- Joins the output of a small robot joint drive to the limb that it turns.
- Datum: the limb's mounting face, on the drive's axis; depths run into the drive.
- Bearing: inner ring 35 mm bore, front face at depth 5.5. The ring reaches out to 40.4 mm; the outer ring beyond must not be touched.
- Planet carrier: fills the bearing's bore from depth 7.6. Three 3 mm pins on a 27 circle, at 90, 210 and 330 degrees, run from it into the limb and carry the torque, 54 N m at peak.
- Limb: six M3 screws on the same 27 circle, from 0 degrees, pull limb and carrier together. It has a centring hole 14 wide and 2.5 deep.
- Seal: an O-ring 38 x 2 lies round this part in a 42 mm bore and keeps dust out.
- Needed: 3,000 a year.

The screws squeeze this piece and the carrier against the two sides of the bearing's inner ring, so what matters is that the clamping force goes through the ring. I give the spigot 2 mm of length in the 35 mm bore. The carrier starts 0.1 mm further in, so the two never touch.

The body is 38.5 mm across. That covers the inner ring well but stays about 1 mm inside its edge on each side, clear of the outer ring. It also stretches the O-ring slightly and leaves 1.75 mm for its 2 mm section, a squeeze of one eighth.

A nose 13.96 mm wide and 2 mm high centres the limb. Each pin stands midway between two screws, with 3.8 mm of metal to either hole. All the fits are round, so it is turned from 7075 bar, then drilled.

The model, in FreeCAD:

```python
"""Small output flange. The link's screws draw it and the carrier against the two sides of the bearing's inner ring."""

import math
import FreeCAD as App
import Part
from FreeCAD import Vector

CLEAR = {2: 2.4, 2.5: 2.9, 3: 3.4, 4: 4.5, 5: 5.5, 6: 6.6, 8: 9.0}
LEAD = 0.5  # lead-in chamfers
PLAY = 0.04  # off every pilot and pin that slips in
PILOT_HEIGHT = 2
OUTPUT_SCREWS = range(0, 360, 60)
OUTPUT_PINS = (90, 210, 330)

# The output face lies at z = 0, and depths run toward -z.
roller = (35, 46, 5)  # crossed roller bearing: bore, outside, width
roller_at = 5.5
output = (3, 27, 3, 14)  # thread, circle, pin, pilot

race = (roller[0] + roller[1]) / 4
shoulder = race - 1


def polar(r, angle):
    return r * math.cos(math.radians(angle)), r * math.sin(math.radians(angle))


def circle_of(d, angles):
    return [polar(d / 2, a) for a in angles]


def turned(*profile):
    """Revolves a profile of (r, z) about the z axis."""
    points = [Vector(r, 0, z) for r, z in profile]
    face = Part.Face(Part.makePolygon(points + points[:1]))
    return face.revolve(Vector(0, 0, 0), Vector(0, 0, 1), 360)


m, circle, pin, pilot = output
nose, spigot, end = (pilot - PLAY) / 2, (roller[0] - PLAY) / 2, -roller_at - 2
middle = [(0, PILOT_HEIGHT), (nose - LEAD, PILOT_HEIGHT), (nose, PILOT_HEIGHT - LEAD), (nose, 0)]

piece = turned(*middle, (shoulder - LEAD, 0), (shoulder, -LEAD), (shoulder, -roller_at),
               (spigot, -roller_at), (spigot, end + LEAD), (spigot - LEAD, end), (0, end))

holes = [Part.makeCylinder(CLEAR[m] / 2, 2 - end, Vector(x, y, end - 1)) for x, y in circle_of(circle, OUTPUT_SCREWS)]
holes += [Part.makeCylinder(pin / 2, 2 - end, Vector(x, y, end - 1)) for x, y in circle_of(circle, OUTPUT_PINS)]

result = piece.cut(holes)
Part.show(result)
```
